This part closes the right side of a robot's head and holds that side down. Datum: the middle of the cable hole in the shelf's top face, y forward, z up.

A 1.5 mm steel hood forms front, top and rear. Its outside starts at y = 93 in front and leans back by 21 degrees, starts at y = -92 behind and leans forward by 30, and ends at z = 108. The head's side is at x = 102. Hood and part are welded, ground and painted together.

Two M4 screws come up through the shelf at (91, -22) and (91, 55), with up to 100 N each. They must find threads.

Before the head is set on its shelf, a straight 7 mm driver reaches the displays' screws through the open foot. At x = 89 it crosses z = 0 at y = -66, -38, 18 and 82. At y = 18 it rises forward at only 21 degrees. One per robot, 1,000 a year.

The side is flat, and the screws ask for a foot. So this is one sheet of 1.5 mm DC01 with one bend, laser cut; it welds to a hood of the same gauge.

The outline follows the inside of the hood, so the cheek sits between its faces with its outside flush at x = 102. The two top corners are rounded to fit the hood's bends.

The foot turns inward by 18 mm and carries two self-clinching M4 nuts. It runs only from y = -30 to 66, which leaves three of the four driver lines free. The fourth, at y = 18, falls between the screws. There a 7 mm driver at 21 degrees needs 7 / sin 21° + 1.5 / tan 21° = 23 mm of length to pass the sheet, so a notch 26 mm long and 10 deep opens the foot from y = 6 to 32. Reliefs at the foot's ends keep the bend from tearing the side.

The model, in CadQuery:

```python
"""Right cheek."""

import math
import cadquery as cq

CLINCH = {3: (4.2, 6.3), 4: (5.4, 7.9), 5: (6.4, 8.7), 6: (8.7, 11)}  # self-clinching nuts: shank, body


def cos(angle):
    return math.cos(math.radians(angle))


def tan(angle):
    return math.tan(math.radians(angle))


SKIN = 1.5
HEAD_HALF, HEAD_H, HEAD_Y0, HEAD_Y1, SCREEN_LEAN, FACE_LEAN, HEAD_R = 102, 108, -92, 93, 30, 21, 2.5
CHEEK_FOOT, CHEEK_FOOT_Y, CHEEK_NOTCH, HEAD_SCREWS = 18, (-30, 66), (10, 6, 32), [(91, -22), (91, 55)]  # the feet leave each display screw's line free


def slab(x0, x1, y0, y1, z0, z1):
    """A block between limits."""
    return cq.Workplane(origin=(x0, y0, z0)).box(x1 - x0, y1 - y0, z1 - z0, centered=False)


(y0, y1), (deep, *notch), toe = CHEEK_FOOT_Y, CHEEK_NOTCH, HEAD_HALF - CHEEK_FOOT
inset = [SKIN / cos(lean) for lean in (FACE_LEAN, SCREEN_LEAN)]
front, rear, high = HEAD_Y1 - inset[0], HEAD_Y0 + inset[1], HEAD_H - SKIN

plate = (
    cq.Workplane("YZ", origin=(HEAD_HALF, 0, 0))
    .polyline([
        (front, 0),
        (front - high * tan(FACE_LEAN), high),
        (rear + high * tan(SCREEN_LEAN), high),
        (rear, 0),
    ])
    .close()
    .extrude(-SKIN)
    .edges("|X and >Z")
    .fillet(HEAD_R)
    .cut(slab(toe, HEAD_HALF + SKIN, y0 - SKIN, y1 + SKIN, -SKIN, 2.5 * SKIN))  # bend relief
)

foot = (
    cq.Workplane("XZ", origin=(0, y1, 0))
    .moveTo(toe, 0)
    .lineTo(HEAD_HALF - 2 * SKIN, 0)
    .tangentArcPoint((2 * SKIN, 2 * SKIN))
    .lineTo(HEAD_HALF, CHEEK_FOOT)
    .lineTo(HEAD_HALF - SKIN, CHEEK_FOOT)
    .lineTo(HEAD_HALF - SKIN, 2 * SKIN)
    .tangentArcPoint((-SKIN, -SKIN))
    .lineTo(toe, SKIN)
    .close()
    .extrude(y1 - y0)
)

screws = cq.Workplane("XY").pushPoints(HEAD_SCREWS).circle(CLINCH[4][0] / 2).extrude(10, both=True)

result = (
    plate.union(foot)
    .cut(slab(toe, toe + deep, *notch, 0, SKIN))  # the driver's way to the face display's lower screw
    .cut(screws)
)
```
